Inside a short wing that people walk on, this rib stands nearest the cabin, between two spars.

Datum: the front face of the rear spar, at the upper face of the wing's lower skin. The front spar's rear face is 2,565 mm ahead. The lower skin rises evenly by 22 mm on the way.

Above lies the walking skin, 5 mm thick. Its underside is an arc of radius 12,995, highest 2,665 ahead of the datum, at a height of 664. At the rear spar it is 388 high.

Fifty people on the wing make 3.5 kN/m², and the next rib is 795 mm further out, so this one carries about 3.6 kN. Spars and skins are aluminium and will be welded to it. The wing is closed afterwards. Two a year.

The rib carries footsteps from the skin to the two spars. I make it a solid web, laser-cut from 6 mm 5052-H32, which welds well to its neighbours.

It runs the full 2,565 mm from spar to spar. The upper edge follows the skin's arc with 0.1 mm to spare, and the lower edge is straight, just clear of the lower skin. That makes it 388 mm high at the rear and 641 at the front.

Strength hardly matters. Half the load, 1.8 kN, over 388 x 6 mm at the rear end is under 1 MPa of shear. The thickness gives a stiff edge under a 5 mm skin and enough metal for the welds.

I cut no lightening holes: the stress would allow them, but a plain web is simpler. Its edges stay square, since the wing is closed over them.

The model, in build123d:

```python
"""Root middle rib. X runs forward, Y up, and Z outward through the thickness.

X and Y count from the origin of the whole machine, and Z from the rib's face toward the cabin. The datum, at the rear spar's front face and the lower skin's upper face, lies at X = -2765, Y = 1756.6.
"""

import math
from build123d import *

Z = Vector(0, 0, 1)
UPRIGHT = (Align.CENTER, Align.CENTER, Align.MIN)
FIT_UP = 0.1
WING_ROOT, WING_TIP, WING_R, WING_TOP, DIHEDRAL, WING_T = 1880, 4280, 13000, 2425, 5.5, 5
WING_CREST_Y, TRAILING_Y, LEADING_YS = -100, -4100, (1720, 650)
TRAILING_H = 50
BELLY_RISE = 0.017
KEEL_DIHEDRAL = 2.4
KEEL_INCIDENCE = 0.5
SPAR_YS = {"rear": -2780, "front": -200}
SPAR_T = 15
RIB_PITCH = 795
RIB_T = 6
RIB_XS = [WING_TIP - RIB_T - k * RIB_PITCH for k in (3, 2, 1)]
LEADING_T = 12


def drill(holes):
    """Sinks the holes into the part that is being built. The mill's drills over 25 have a flat end."""
    for hole in holes:
        point = 0.3 * hole.d if hole.d <= 25 or hole.pointed else 0
        with Locations(Plane(hole.at, z_dir=hole.along)):
            Cylinder(hole.d / 2, hole.depth - point, align=UPRIGHT, mode=Mode.SUBTRACT)
            if hole.tap:
                Cylinder(hole.tap / 2, hole.thread, align=UPRIGHT, mode=Mode.SUBTRACT)
            if hole.countersink:
                Cone(hole.countersink / 2, 0, hole.countersink / 2, align=UPRIGHT, mode=Mode.SUBTRACT)
            if point:
                with Locations((0, 0, hole.depth - point)):
                    Cone(hole.d / 2, 0, point, align=UPRIGHT, mode=Mode.SUBTRACT)


def outline(*points, plane=Plane.XY):
    """A face through the points; a point in a list of its own is the middle of an arc."""
    with BuildSketch(plane) as sketch:
        with BuildLine():
            for k, point in enumerate(points):
                after, second = points[(k + 1) % len(points)], points[(k + 2) % len(points)]
                if isinstance(after, list):
                    ThreePointArc(point, after[0], second)
                elif not isinstance(point, list):
                    Line(point, after)
        make_face()
    return sketch.sketch


def plate(shape, thickness, cuts=(), holes=()):
    """A flat piece on z = 0. cuts: (x, y, diameter) of holes that are cut with the outline."""
    with BuildPart() as piece:
        extrude(shape, thickness, dir=Z)
        for x, y, d in cuts:
            with Locations((x, y)):
                Cylinder(d / 2, thickness, align=UPRIGHT, mode=Mode.SUBTRACT)
        drill(holes)
    return piece.part


SLOPE = math.tan(math.radians(DIHEDRAL))
TIP_RIB_X = WING_TIP - RIB_T
LEADING_FROM, LEADING_TO = Vector(WING_TIP - 2 * RIB_T, LEADING_YS[1]), Vector(WING_ROOT, LEADING_YS[0])
LEADING_WAY = (LEADING_TO - LEADING_FROM).normalized()
LEADING_OUT = Vector(LEADING_WAY.Y, -LEADING_WAY.X)


def wing_top(x, y, below=0):
    """Height of the walking face, or of a face so far below it."""
    return WING_TOP + (x - WING_ROOT) * SLOPE - WING_R + math.sqrt((WING_R - below) ** 2 - (y - WING_CREST_Y) ** 2)


def wing_inside(x, y):
    return wing_top(x, y, WING_T + FIT_UP)


def wing_belly(x, y):
    return wing_top(x, TRAILING_Y) - TRAILING_H + (y - TRAILING_Y) * BELLY_RISE


def leading_y(x):
    return LEADING_FROM.Y + (x - LEADING_FROM.X) * LEADING_WAY.Y / LEADING_WAY.X


def on_keel(x, y):
    """A point of the flat that lies under both spars."""
    rise = (x - WING_ROOT) * math.tan(math.radians(KEEL_DIHEDRAL)) + (y - TRAILING_Y) * math.tan(math.radians(KEEL_INCIDENCE))
    return Vector(x, y, wing_belly(WING_ROOT, TRAILING_Y) + rise)


REAR_SEAM_Y, FRONT_SEAM_Y = (y + SPAR_T / 2 for y in SPAR_YS.values())
MIDDLE_SEAM_Y, SPAN_XS = (REAR_SEAM_Y + FRONT_SEAM_Y) / 2, (WING_ROOT, TIP_RIB_X - FIT_UP)
TRAILING_FOOT = [Vector(x, TRAILING_Y, wing_belly(x, TRAILING_Y)) for x in SPAN_XS]
REAR_SEAM, MIDDLE_SEAM, FRONT_SEAM = ([on_keel(x, y) for x in SPAN_XS] for y in (REAR_SEAM_Y, MIDDLE_SEAM_Y, FRONT_SEAM_Y))
CHIN = Vector(TIP_RIB_X, leading_y(TIP_RIB_X) + LEADING_T / LEADING_OUT.Y, wing_belly(TIP_RIB_X, LEADING_YS[1])) - FRONT_SEAM[1]      # from the flat up to the leading edge
CHIN_SEAM = [on_keel(WING_ROOT, FRONT_SEAM_Y + leading_y(WING_ROOT) - leading_y(TIP_RIB_X)), FRONT_SEAM[1]]
LOWER_SKINS = {"Trailing lower skin": [*TRAILING_FOOT, REAR_SEAM[1]], "Aft lower skin": [*REAR_SEAM[::-1], TRAILING_FOOT[0]],
               "Middle lower skin": [*REAR_SEAM, *MIDDLE_SEAM[::-1]], "Fore lower skin": [*FRONT_SEAM, CHIN_SEAM[0]],
               "Leading lower skin": [*CHIN_SEAM, *(spot + CHIN for spot in CHIN_SEAM[::-1])]}       # corners of their upper faces
LOWER_PLANES = {name: Plane(a, b - a, (c - a).cross(b - a)) for name, (a, b, c, *_) in LOWER_SKINS.items()}


def wing_bottom(*spots):
    """Height of an edge that stands on the lower skin at all these spots."""
    return FIT_UP + max((plane.origin - Vector(x, y)).dot(plane.z_dir) / plane.z_dir.Z for plane in LOWER_PLANES.values() for x, y in spots)


def rib_plate(x, foot):
    """In the plane (y, z) at the station x: from the points of its lower edge up to just under the walking skin."""
    aft, fore = foot[0][0], foot[-1][0]
    middle = (aft + fore) / 2
    return plate(outline(*foot, (fore, wing_inside(x, fore)), [(middle, wing_inside(x, middle))], (aft, wing_inside(x, aft))), RIB_T)


def rib_foot(x, bay):
    """The lower skin's line behind, between or ahead of the spars."""
    aft, fore = {"aft": (TRAILING_Y + RIB_T + 2, SPAR_YS["rear"]), "middle": (SPAR_YS["rear"] + SPAR_T, SPAR_YS["front"]), "nose": (SPAR_YS["front"] + SPAR_T, leading_y(x + RIB_T))}[bay]
    creases = [a.Y + (b.Y - a.Y) * (x + RIB_T - a.X) / (b.X - a.X) for a, b in ((TRAILING_FOOT[0], REAR_SEAM[1]), CHIN_SEAM)]
    return [(y, wing_bottom((x, y), (x + RIB_T, y))) for y in (aft, *(y for y in creases if aft + RIB_T < y < fore - RIB_T), fore)]


station = 0
bay = "middle"

result = rib_plate(RIB_XS[station], rib_foot(RIB_XS[station], bay))
```
